A servo measures its output angle with a potentiometer under the gear deck. This part carries the rotation down from the output gear. Heights are from the top of the potentiometer's rotor.

- Rotor: 5 mm across outside, through hole 3.04 mm across with a flat 1.02 mm from the axis, 3.6 mm deep.
- Deck: a hole at least 3.18 mm across, from 2.0 to 8.6 mm up.
- Output gear: a slot 1.5 mm wide and 4.4 mm long across the axis, from 8.95 to 11.7 mm up. At mid-travel it lies parallel to the rotor's flat.
- The two axes may be slightly out of line.
- Motion: 90° each way; the load is only the potentiometer's friction.
- No play that can be felt at either end, since play here is an error in position.
- Assembly: it enters the deck from below, and the gear is lowered onto it later.
- 20,000 a year.

Play decides this part. A plain 1.4 mm tab, 2.6 mm wide, would rock about 2° each way in the 1.5 mm slot. Moulding it tighter would make it jam on some gears. So I leave the clearance and add small crush ribs that overlap it by 0.04 mm: four on the tab, two on the flat at the lower end and one on the round behind it.

Acetal gives under the ribs without cracking and slides well. The piece is moulded lying down, so its rounds and flats need no draft.

The lower end is 3.0 mm round with a flat 1 mm from the axis. A 4.4 mm collar rests on the rotor and sets the height. The 3 mm stem passes the deck without touching. The slot is longer than the tab, which can therefore slide along it if the axes do not quite meet. Across the slot the ribs hold it, so there the slim stem leans and bends a little instead; the deck's hole leaves it at least 0.09 mm all round. Chamfers on both ends and tapered rib noses help it in.

CAD program (FreeCAD, mm):

```python
"""Sensor coupling. Z = 0 is its lower end, 3.3 mm below the rotor's top; constants that end in _Z or _TOP are heights from the servo's underside."""

import math
import FreeCAD as App
import Part
from FreeCAD import Vector

LOWER_W = 3
LOWER_Z = 24.9
COUPLING_D = 3
COUPLING_Z = 15.9
COUPLING_FLAT = 1
COUPLING_PLAY = 0.02
COLLAR_D, COLLAR_Z, COLLAR_T = 4.4, 19.2, 0.9
TAB_W = 2.6
TAB_T = 1.4
TAB_TOP = 30.5
SLOT_W = 1.5
CRUSH_D, CRUSH_X, CRUSH = 0.5, 0.75, 0.04  # crush ribs take up the play at both ends of the coupling
LOWER_TOP = LOWER_Z + LOWER_W


def run_of(height, degrees):
    """How far a drafted wall moves in over that height."""
    return height * math.tan(math.radians(degrees))


def flatted(d, flat):
    """A round with one flat, which faces +Y."""
    x = math.sqrt((d / 2) ** 2 - flat ** 2)
    left, right = Vector(-x, flat, 0), Vector(x, flat, 0)
    arc = Part.Arc(left, Vector(0, -d / 2, 0), right).toShape()
    line = Part.LineSegment(right, left).toShape()
    return Part.Face(Part.Wire([arc, line]))


def post(x, y, d, z0, z1, draft=0):
    """A drafted round that is d across at z0 and narrows toward z1."""
    height = abs(z1 - z0)
    base = Vector(x, y, z0)
    way = Vector(0, 0, 1 if z1 > z0 else -1)
    if draft:
        return Part.makeCone(d / 2, d / 2 - run_of(height, draft), height, base, way)
    return Part.makeCylinder(d / 2, height, base, way)


def make_sensor_coupling():
    lower_end = flatted(COUPLING_D, COUPLING_FLAT).extrude(Vector(0, 0, COLLAR_Z - COUPLING_Z))
    lower_end = lower_end.makeChamfer(0.3, [e for e in lower_end.Edges if e.CenterOfMass.z < 0.001])
    collar = post(0, 0, COLLAR_D, COLLAR_Z - COUPLING_Z, COLLAR_Z + COLLAR_T - COUPLING_Z)
    shaft = post(0, 0, COUPLING_D, COLLAR_Z - COUPLING_Z, LOWER_TOP - COUPLING_Z)
    tab = Part.makeBox(TAB_W, TAB_T, TAB_TOP - LOWER_TOP, Vector(-TAB_W / 2, -TAB_T / 2, LOWER_TOP - COUPLING_Z))
    tab = tab.makeChamfer(0.3, [e for e in tab.Edges if e.CenterOfMass.z > TAB_TOP - COUPLING_Z - 0.001])
    coupling = lower_end.fuse(collar).fuse(shaft).fuse(tab).removeSplitter()

    # crush ribs: four on the tab, two on the flat and one on the round behind it
    sunk = CRUSH_D / 2 - CRUSH
    ribs = [(i * CRUSH_X, j * (SLOT_W / 2 - sunk), LOWER_TOP, TAB_TOP - 0.4) for i in (-1, 1) for j in (-1, 1)]
    ribs += [(i * CRUSH_X, COUPLING_FLAT + COUPLING_PLAY - sunk, COLLAR_Z, COUPLING_Z + 0.5) for i in (-1, 1)]
    ribs += [(0, sunk - COUPLING_D / 2 - COUPLING_PLAY, COLLAR_Z, COUPLING_Z + 0.5)]
    for x, y, root, end in ribs:
        nose = end + math.copysign(0.25, end - root)
        rib = post(x, y, CRUSH_D, root - COUPLING_Z, end - COUPLING_Z)
        rib = rib.fuse(post(x, y, CRUSH_D, end - COUPLING_Z, nose - COUPLING_Z, 35))
        coupling = coupling.fuse(rib)
    return coupling.removeSplitter()


result = make_sensor_coupling()
Part.show(result)
```
